- Moving half of a hand-held tube cutter. It turns on a 5.96 mm shaft between cheeks 16.8 mm apart, and carries a removable blade.
- Datum: pivot axis; y along the blade, z from the blade's mid-plane, jaws shut.
- Blade: 1.45 mm thick; tang from x = -6 to 11.6, below y = 28. It slides in along y.
- Loads: 300 N at y = -85 against 480 N on the edge at y = 53. Also 150 N pulling the blade out along +y, which the lock hook passes to its pin.
- Lock hook: 3 mm wide, centred on x = 6.1. It rocks on a 2 mm pin at y = 10.7, z = 4.5; its tooth reaches z = -1.5.
- Button leg, carried by the front cheek: 7.8 mm from the pivot, at (7.8, -1.0), ending at z = 6.8; its stroke is 2.2 mm. It must not go down until the jaws are nearly 49° open.
- Opening spring, rear side: coil 15.3 mm inside, 17.9 mm outside, 4.6 mm long.
- Latch catches a 3 mm pin at (-23.8, -123.8).
- Outdoor use; 100,000 a year.

The blade's load decides the head. A slot 1.6 mm wide is sawn from the +x side only, so the metal behind its floor stays whole. A 4 mm pin across the slot at y = 22.5 backs the blade and takes 300 × 85 / 22.5 = 1,130 N. The tang has 0.1 mm of play between floor and pin, and a cast funnel guides it in.

I use die-cast aluminium A380, powder coated, for stiffness at low mass. The head is a web, 5.2 mm thick, with recesses on both sides. The front one leaves two lugs for the hook's pin and a shelf 0.4 mm under the button's leg. The rear one houses the spring round a 13.5 mm hub.

The hub is faced to 16.65 mm, which leaves 0.15 mm of end play. The grip is a cored channel with cross ribs, a raised panel and slanted ridges. Under the hook's tooth the web is only 1.1 mm thick.

The model, in CadQuery:

```python
"""Blade handle."""

from math import atan2, copysign, cos, degrees, hypot, pi, radians, sin, sqrt, tan

import cadquery as cq

OPEN = 49
DRAFT = 1.5
POCKET_DRAFT = 3
CHANNEL_DRAFT = 2
EDGE, BACK_RADIUS, PANEL_RISE, PANEL_BLEND = 0.8, 3.8, 0.6, 2
RIB, CORE_RADIUS, ROOT_RADIUS, SLIDE_END = 2.2, 1, 0.5, 60
BORE = 6
PRESS = 0.03
CHEEK_FACE, END_PLAY = 8.4, 0.15  # the hub runs between machined, unpainted faces inside the cheeks
TAIL_PIN, PIN_LEAD = 3, 4.2
CATCH_PIN_AT = (-23.8, -123.8)
BLADE_BACK = 11.6
TANG_SIDE = -6
EYE_AT = (6.1, 20.7)
HANDLE_HALF, WEB, CHANNEL_HALF, HUB_HALF = 7.1, 2.6, 4.6, CHEEK_FACE - END_PLAY / 2
FRONT_HUB, REAR_HUB, THRUST = 12, 13.5, 11
HEAD_SIDE, HEAD_BOSS, HEAD_TOP, STOP_Y = 17, 18.5, 27, -39
HANDLE_BACK = [(-13.7, 23, 0), (-15.6, 4, 40), (-16, -52, 340), (-34, -125.8, 0)]
HANDLE_FRONT = [(-22.6, -130.2, 1.5), (-17.1, -115, 60), (-4.3, -65, 250), (0.1, -35, 6), (HEAD_SIDE, -9, 8), (HEAD_SIDE, 17.5, 3),
                (HEAD_BOSS, 20.5, 3), (HEAD_BOSS, HEAD_TOP, 4), (-9, HEAD_TOP, 3)]
HANDLE_PANEL_BACK = [(-16.9, -27.2, 0), (-18.5, -61, 260), (-32, -115.8, 0)]
HANDLE_PANEL_FRONT = [(-20, -112.5, 3), (-8.2, -66, 150), (-4.5, -45, 3), (-11.6, -31.6, 4)]
FIELD = [(-19, -31.5, 0), (-34, -112, 0), (-23.4, -109.2, 2), (-12.8, -66, 150), (-9.3, -46, 2)]
RIDGES = [((-18.5, -45.6), (-12.3, -55.2)), ((-20, -56.8), (-14.4, -65.8)), ((-21.6, -68.4), (-17.4, -75.3)),
          ((-24, -80.3), (-17.6, -75.6)), ((-26, -89.1), (-19.6, -88.2)), ((-28.6, -100), (-22.3, -99.1))]
FIELD_FROM, RIDGE = 2.5, 1.8
RIB_X, LUG_X, RECESS_TOP, RECESS_END, LEG_LEVEL = 14.2, 10.8, 23.6, -16.5, 5.5
RECESS = [(-10, RECESS_TOP, 6), (-9.8, -1, 20), (-8.4, RECESS_END, 2), (8, RECESS_END, 2), (RIB_X, -7.5, 5)]
FRONT_RECESS = [*RECESS, (RIB_X, 7.8, 1.2), (LUG_X, 7.8, 1), (LUG_X, 19.2, 2), (6, 19.2, 0.8), (6, 9, 0.8), (3.8, 8.2, 1),
                (2.2, 3, 0), (0.3, 3, 0), (0.3, RECESS_TOP, 1.5)]  # leaves two lugs for the hook pin
REAR_RECESS = [*RECESS, (RIB_X, 17.5, 2), (9, 19, 3), (9, RECESS_TOP, 1.5)]  # houses the opening spring
SHELF, SHELF_RAMP = 9.7, 45  # radius of the shelf that blocks the button until the jaws are open
SLOT, SLOT_FLOOR, SLOT_END, SLOT_SAW, FUNNEL, FUNNEL_ANGLE = 1.6, TANG_SIDE - 0.05, 0, 70, 1.4, 35
BLADE_PIN = 4
BLADE_PIN_AT = (BLADE_BACK + 0.05 + BLADE_PIN / 2, 22.5)
CHEEK = 11
OVAL_TURN = 3
OVAL_Y = -1.4
RIM_DRAFT = 6
TRAVEL = 2.2
LEG = 4
LEG_END = 6.8
IDLE = 0.4  # between the button's leg and the shelf under it
HOOK_WIDTH = 3
HOOK_Y = 10.7
HOOK_Z = 4.5
HOOK_PIN = 2
HOOK_PRESS = 0.02
TOOTH = -6
HOOK_POCKET = [(EYE_AT[0] + side * (HOOK_WIDTH + 0.5) / 2, y, r) for side, y, r in [(-1, 7.5, 1.7), (1, 7.5, 1.7), (1, 23.8, 1), (-1, 23.8, 1)]]
HOOK_LEAD = 2.8
OPENER_TURN = 21
OPENER = dict(wire=1.3, radius=8.3)


def turned(x, y, angle):
    c, s = cos(radians(angle)), sin(radians(angle))
    return x * c - y * s, x * s + y * c


def rib(y, root, tip):
    """Corners of a cross rib in a grip's channel."""
    flare = abs(root - tip) * tan(radians(DRAFT))
    return [(root, y + RIB / 2 + flare, 1.5), (tip, y + RIB / 2, 0.6), (tip, y - RIB / 2, 0.6), (root, y - RIB / 2 - flare, 1.5)]


LEG_WAY = [*((*turned(OPENER["radius"] + OPENER["wire"] / 2, y, OPENER_TURN + OPEN + 3), 0) for y in (-30, -8)),
           (8, -12.5, 0), (30, -27, 0)]
CHANNEL = [(SLIDE_END, -19, 0), (-13, -21, 1.5), *rib(STOP_Y, -14.1, 3), *rib(-63, -16.8, -7), *rib(-85, -21.8, -12.5),
           (-32, -124.4, 1.5), (SLIDE_END, -162, 0)]


def rounded(corners):
    """The bends of a counterclockwise outline: center, radius (negative if hollow), angle of the first outward normal, turn."""
    points = [cq.Vector(x, y) for x, y, _ in corners]
    bends = []
    for i, (_, _, radius) in enumerate(corners):
        before = (points[i] - points[i - 1]).normalized()
        after = (points[(i + 1) % len(points)] - points[i]).normalized()
        turn = atan2(before.cross(after).z, before.dot(after))
        center = points[i] + (after - before).normalized() * (radius / cos(turn / 2))
        bends.append((center, copysign(radius, turn) if radius else 0, atan2(before.y, before.x) - pi / 2, turn))
    return bends


def rim(bend, grow):
    """Start, middle and end of a bend, or its sharp corner, with the sides moved outward by grow."""
    center, radius, start, turn = bend
    if not radius:
        angle, reach = start + turn / 2, grow / cos(turn / 2)
        return [center + cq.Vector(cos(angle), sin(angle)) * reach]
    return [center + cq.Vector(cos(start + turn * t), sin(start + turn * t)) * (radius + grow) for t in (0, 0.5, 1)]


def outline(bends, level=0, grow=0):
    """A flat wire through the bends."""
    last = rim(bends[0], grow)[0]
    path = cq.Workplane("XY", origin=(0, 0, level)).moveTo(last.x, last.y)
    for bend in bends:
        points = rim(bend, grow)
        if (points[0] - last).Length > 1e-6:
            path = path.lineTo(points[0].x, points[0].y)
        if len(points) == 3:
            path = path.threePointArc((points[1].x, points[1].y), (points[2].x, points[2].y))
        last = points[-1]
    return path.close().val()


def prism(bends, low, high, taper):
    """An outline raised from low to high, its sides leaning in by taper: flat walls, with cones at the bends."""
    grow = (low - high) * tan(radians(taper))
    faces = [cq.Face.makeFromWires(outline(bends, low)), cq.Face.makeFromWires(outline(bends, high, grow))]
    for i, bend in enumerate(bends):
        foot, foot_end = rim(bends[i - 1], 0)[-1], rim(bend, 0)[0]
        crest, crest_end = rim(bends[i - 1], grow)[-1], rim(bend, grow)[0]
        if (foot_end - foot).Length > 1e-6:
            wall = [cq.Vector(foot.x, foot.y, low), cq.Vector(foot_end.x, foot_end.y, low),
                    cq.Vector(crest_end.x, crest_end.y, high), cq.Vector(crest.x, crest.y, high)]
            faces.append(cq.Face.makeFromWires(cq.Wire.makePolygon(wall, close=True)))
        center, radius, start, turn = bend
        if radius:
            cone = cq.Solid.makeCone(abs(radius), abs(radius + grow), high - low, cq.Vector(center.x, center.y, low),
                                     cq.Vector(0, 0, 1), degrees(abs(turn)))
            first = start if radius > 0 else start + turn + pi
            cone = cone.rotate(center, center + cq.Vector(0, 0, 1), degrees(first))
            faces += [face for face in cone.Faces() if face.geomType() == "CONE"]
    return cq.Workplane(obj=cq.Solid.makeSolid(cq.Shell.makeShell(faces)).fix())


def slab(back, front, half):
    """The front half of a grip: drafted from the parting, its back well rounded."""
    spine = cq.Wire.makePolygon([cq.Vector(x, y, half) for x, y, _ in back])

    def at_back(edge):
        return all(spine.distance(cq.Vertex.makeVertex(*edge.positionAt(t).toTuple())) < 3 for t in (0, 0.5, 1))
    return prism(rounded(back + front), 0, half, DRAFT).faces(">Z").edges().filter(at_back).fillet(BACK_RADIUS)


def softened(half, radius):
    """A front half with all its sharp edges above the parting rounded."""
    faces = [(face, face.Center(), face.Edges()) for face in half.faces().vals()]

    def sharp(edge):
        if edge.Center().z < 0.1:
            return False
        middle = edge.positionAt(0.5)
        # normals are taken just inside each face
        first, second = (face.normalAt(middle * 0.99 + center * 0.01) for face, center, edges in faces
                         if any(edge.isSame(other) for other in edges))
        return first.getAngle(second) > radians(45)
    return half.edges().filter(sharp).fillet(radius)


def cored(corners, low, high, way, lean):
    """The room that a slide leaves between two levels; it widens toward x = way."""
    slope = way * tan(radians(lean))
    left, right = -SLIDE_END - 10, SLIDE_END + 10
    levels = (
        cq.Workplane("XZ")
        .polyline([(left, low - slope * left), (right, low - slope * right),
                   (right, high + slope * right), (left, high + slope * left)])
        .close()
        .extrude(200, both=True)
    )
    return (
        cq.Workplane(obj=outline(rounded(corners))).toPending()
        .extrude(2 * CHEEK, both=True)
        .intersect(levels)
        .edges()
        .filter(lambda e: abs(e.tangentAt(0.5).z) < 0.5 and abs(e.Center().x) < SLIDE_END - 1)
        .fillet(CORE_RADIUS)
    )


def funnel():
    """The room that a slide leaves at the mouth of the blade's slot."""
    left, right, half = SLOT_FLOOR + 0.1, HEAD_BOSS + 0.1, SLOT / 2 - 0.1
    mouth = [(left, -half, 0), (right, -half, 0), (right, half, 0), (left, half, 0)]
    return (
        prism(rounded(mouth), 0, SLIDE_END / 2, -FUNNEL_ANGLE)
        .rotate((0, 0, 0), (1, 0, 0), -90)
        .translate((0, HEAD_TOP - FUNNEL, 0))
    )


def recess(corners, hub):
    """What thins one side of the handle's head to a web round its hub."""
    top = HUB_HALF + 1
    bends = rounded(corners)
    inside = [i for i, (x, y, _) in enumerate(corners) if hypot(x, y) < hub / 2]

    def root(start, end, way):
        """Center of the rounding between a side and the hub, and the angle of the side's outward normal."""
        start, end = cq.Vector(*start[:2]), cq.Vector(*end[:2])
        along = (end - start).normalized()
        out = cq.Vector(along.y, -along.x)
        off = start.dot(out) - EDGE
        return out * off + along * (way * sqrt((hub / 2 + EDGE) ** 2 - off**2)), atan2(out.y, out.x)

    if inside:  # the outline runs into the hub and goes round it
        first, last = inside[0], inside[-1]
        entry, entry_side = root(corners[first - 1], corners[first], -1)
        leave, leave_side = root(corners[last], corners[last + 1], 1)
        entry_hub, leave_hub = atan2(-entry.y, -entry.x), atan2(-leave.y, -leave.x)
        bends[first:last + 1] = [
            (entry, EDGE, entry_side, (entry_hub - entry_side) % (2 * pi)),
            (cq.Vector(0, 0), -hub / 2, entry_hub, -((entry_hub - leave_hub) % (2 * pi))),
            (leave, EDGE, leave_hub, (leave_side - leave_hub) % (2 * pi)),
        ]
    room = prism(bends, WEB, top, -POCKET_DRAFT)
    if not inside:
        hub_top = hub / 2 - (top - WEB) * tan(radians(POCKET_DRAFT))
        room = room.cut(cq.Workplane(obj=cq.Solid.makeCone(hub / 2, hub_top, top - WEB, cq.Vector(0, 0, WEB))))
    return room.faces("<Z").edges().fillet(ROOT_RADIUS)


def shelf():
    """It lies under the button's right leg until the jaws are open. Its ramp lifts a button that is still held as they shut."""
    foot_y, foot_z = OVAL_Y - LEG / 2, LEG_END - TRAVEL
    rise = tan(radians(SHELF_RAMP))
    ramp = (
        cq.Workplane("YZ")
        .polyline([(foot_y + 2, foot_z - 2 * rise), (foot_y + 2, foot_z + 4 * rise), (foot_y - 4, foot_z + 4 * rise)])
        .close()
        .extrude(2 * SHELF, both=True)
    )
    return (
        cq.Workplane("XY", origin=(0, 0, WEB))
        .moveTo(0, foot_y)
        .lineTo(0, -SHELF)
        .threePointArc((SHELF * cos(radians(45)), -SHELF * sin(radians(45))), (sqrt(SHELF**2 - foot_y**2), foot_y))
        .close()
        .extrude(LEG_END - IDLE - WEB, taper=POCKET_DRAFT)
        .cut(ramp)
        .rotate((0, 0, 0), (0, 0, 1), OVAL_TURN + OPEN)
    )


def handle_casting():
    field = prism(rounded(FIELD), FIELD_FROM, CHEEK, -POCKET_DRAFT)  # sunk into the grip's panel, between its ridges
    for (x1, y1), (x2, y2) in RIDGES:
        ridge = (
            cq.Workplane("XY", origin=((x1 + x2) / 2, (y1 + y2) / 2, FIELD_FROM))
            .slot2D(hypot(x2 - x1, y2 - y1) + RIDGE, RIDGE, degrees(atan2(y2 - y1, x2 - x1)))
            .extrude(HANDLE_HALF, taper=POCKET_DRAFT)
        )
        field = field.cut(ridge)

    pin_lead = cq.Solid.makeCone(PIN_LEAD / 2 - 1, PIN_LEAD / 2 + 1, 2, cq.Vector(*CATCH_PIN_AT, HANDLE_HALF - 1))
    thrust = (  # runs against the cheek
        cq.Workplane("XY", origin=(0, 0, HANDLE_HALF))
        .circle(THRUST / 2)
        .extrude(HUB_HALF - HANDLE_HALF, taper=RIM_DRAFT)
    )
    half = (
        softened(slab(HANDLE_PANEL_BACK, HANDLE_PANEL_FRONT, HANDLE_HALF + PANEL_RISE), PANEL_BLEND)
        .cut(field)
        .union(softened(slab(HANDLE_BACK, HANDLE_FRONT, HANDLE_HALF), EDGE))
        .cut(cq.Workplane(obj=pin_lead))
        .union(thrust)
    )
    return (
        half.union(half.mirror("XY"))
        .cut(recess(FRONT_RECESS, FRONT_HUB))
        .union(shelf())
        .cut(recess(REAR_RECESS, REAR_HUB).mirror("XY"))
        .cut(prism(rounded(LEG_WAY), LEG_LEVEL, CHEEK, -POCKET_DRAFT).mirror("XY"))
        .cut(prism(rounded(HOOK_POCKET), HOOK_Z + TOOTH, CHEEK, -POCKET_DRAFT))  # the hook's tooth rests on its floor
        .cut(cored(CHANNEL, -CHANNEL_HALF, CHANNEL_HALF, 1, CHANNEL_DRAFT))
        .cut(funnel())
    )


handle = handle_casting()
for place, bore in [((0, 0), BORE), (CATCH_PIN_AT, TAIL_PIN - PRESS), (BLADE_PIN_AT, BLADE_PIN - PRESS)]:
    handle = handle.copyWorkplane(cq.Workplane("XY", origin=(0, 0, CHEEK))).pushPoints([place]).hole(bore)
handle = (  # through both lugs
    handle.copyWorkplane(cq.Workplane("YZ", origin=(HEAD_SIDE, 0, 0)))
    .pushPoints([(HOOK_Y, HOOK_Z)])
    .cskHole(HOOK_PIN - HOOK_PRESS, HOOK_LEAD, 90, HEAD_SIDE + 1)
)

saw_x = SLOT_FLOOR + SLOT_SAW / 2
saw_travel = HEAD_TOP + 5 - SLOT_END
blade_slot = (  # the sawn blade slot
    cq.Workplane("XY", origin=(saw_x, SLOT_END + saw_travel / 2, 0))
    .slot2D(saw_travel + SLOT_SAW, SLOT_SAW, 90)
    .extrude(SLOT / 2, both=True)
)

result = handle.cut(blade_slot)
```
